Design a wheel that rolls on the inside of a rubber track. Two run side by side with the track's lugs, 38 mm wide and 18 mm high, passing between them.

Zero is the wheel's face toward the lugs, 25 mm from the track's middle. The axle's centre is 56 mm from the belt. The bearing is a sealed 6204 (20 × 47 × 14 mm), from 6 to 20 mm, and its inner ring is clamped from outside by a 34 mm washer. The belt's edge is at 32 mm.

One wheel may have to take 1.7 kN. The bearing must not work loose up to 65 °C, in mud and sun. Each machine has twelve, so we need 480 a year, with no money for moulds.

Without moulds, 480 wheels a year means turning them from sawn 6061 blanks. A solid wheel would be needlessly heavy, so a ring-shaped pocket 18 mm deep is cut from the lug side. It leaves a 7 mm rim, a 5 mm wall round the bearing and a web that is about 5 mm at the rim and thicker toward the middle.

The bearing sits against a 6 mm shoulder and is kept in by a circlip. The circlip's groove starts at 20 mm, beyond the pocket's floor, where the metal is solid. The seat is 0.025 mm under size. From 20 to 65 °C aluminium outgrows the steel ring by 47 × 11×10⁻⁶ × 45 = 0.023 mm, so a ring of full size keeps only 0.002 mm of grip. A 6204's outer ring may be 0.011 mm under size, and at 65 °C it is then 0.023 + 0.011 − 0.025 = 0.009 mm loose. The press fit alone therefore doesn't hold every bearing up to 65 °C, and the circlip doesn't stop the ring from creeping round. So the outer ring is also bonded into the clean, bare seat with a medium-strength bearing retaining compound rated for 100 °C or more, which fills that gap. Even if the whole 1.7 kN dragged at the ring, the bond would bear only 1700 / (π × 47 × 14) = 0.8 N/mm², and such compounds hold several times that. A worn bearing can still be pressed out.

The tread is 22 mm wide and 112 mm across, with 1.5 mm chamfers against the belt. The wheel is powder-coated, with the bearing's seat and the circlip's groove masked. This comes before the bearing goes in, as neither its seals nor the compound would stand the oven.

The model, in FreeCAD:

```python
"""Road wheel. z = 0 is the face toward the lugs.
Powder-coated before the bearing goes in, with the bearing's seat and the circlip's groove masked.
The bearing's outer ring is bonded into the clean, bare seat with a medium-strength retaining compound rated for 100 C or more."""

import FreeCAD as App
import Part
from FreeCAD import Vector

B6204 = (20, 47, 14)
CIRCLIP = {47: (49.5, 1.75, 1.85), 72: (75, 2.5, 2.65)}  # DIN 472: groove diameter, ring, groove width
EDGE = 0.5
WHEEL_FIT = 0.025  # alone it doesn't hold every bearing at 65 C, so the outer ring is bonded too
ROAD_R = 56
ROAD_W = 26
ROAD_SHOULDER = 6
ROAD_RIM = 22
ROAD_BOSS_D = 80
RIM_T, NAVE_WALL, WHEEL_WEB = 7, 5, 4  # every wheel is hollowed from the side of the lugs
SHOULDER_D = 41


def steps(start, *rows, inside=False):
    """(radius, z) points of a stepped shaft or bore. Each row: diameter, z where it ends, and the chamfers at its two ends."""
    points, way = [], 1 if inside else -1
    for d, end, *edges in rows:
        a, b = edges or (0, 0)
        points += [(d / 2 + way * a, start), (d / 2, start + a)] if a else [(d / 2, start)]
        points += [(d / 2, end - b), (d / 2 + way * b, end)] if b else [(d / 2, end)]
        start = end
    return points


def half(outer, inner):
    """Half section of a round piece in the XZ plane, from its outer and inner points, both with rising z."""
    points = [Vector(r, 0, z) for r, z in outer + inner[::-1]]
    return Part.Face(Part.makePolygon(points + points[:1]))


def pocket(inner, outer, depth):
    """Half section of a ring-shaped pocket."""
    return half(steps(0, (outer, depth)), steps(0, (inner, depth)))


def wheel_pocket(radius, bearing, rim):
    """Inner and outer diameter and depth of the pocket in a wheel."""
    return bearing[1] + 2 * NAVE_WALL, 2 * (radius - RIM_T), rim - WHEEL_WEB


def revolve(section):
    """Full turn of a half section about the Z axis."""
    return section.revolve(Vector(0, 0, 0), Vector(0, 0, 1), 360)


(groove, _, width), clip, seat = CIRCLIP[B6204[1]], ROAD_SHOULDER + B6204[2], B6204[1] - WHEEL_FIT
rim = steps(0, (2 * ROAD_R, ROAD_RIM, 1.5, 1.5))
wheel = revolve(half(rim + [(ROAD_BOSS_D / 2 + 1, ROAD_W - 2), (ROAD_BOSS_D / 2, ROAD_W - 1), (B6204[1] / 2 + 4, ROAD_W)],
                     steps(0, (SHOULDER_D, ROAD_SHOULDER), (seat, clip), (groove, clip + width), (seat, ROAD_W, 0, EDGE), inside=True)))
wheel = wheel.cut(revolve(pocket(*wheel_pocket(ROAD_R, B6204, ROAD_RIM))))

result = wheel
Part.show(result)
```
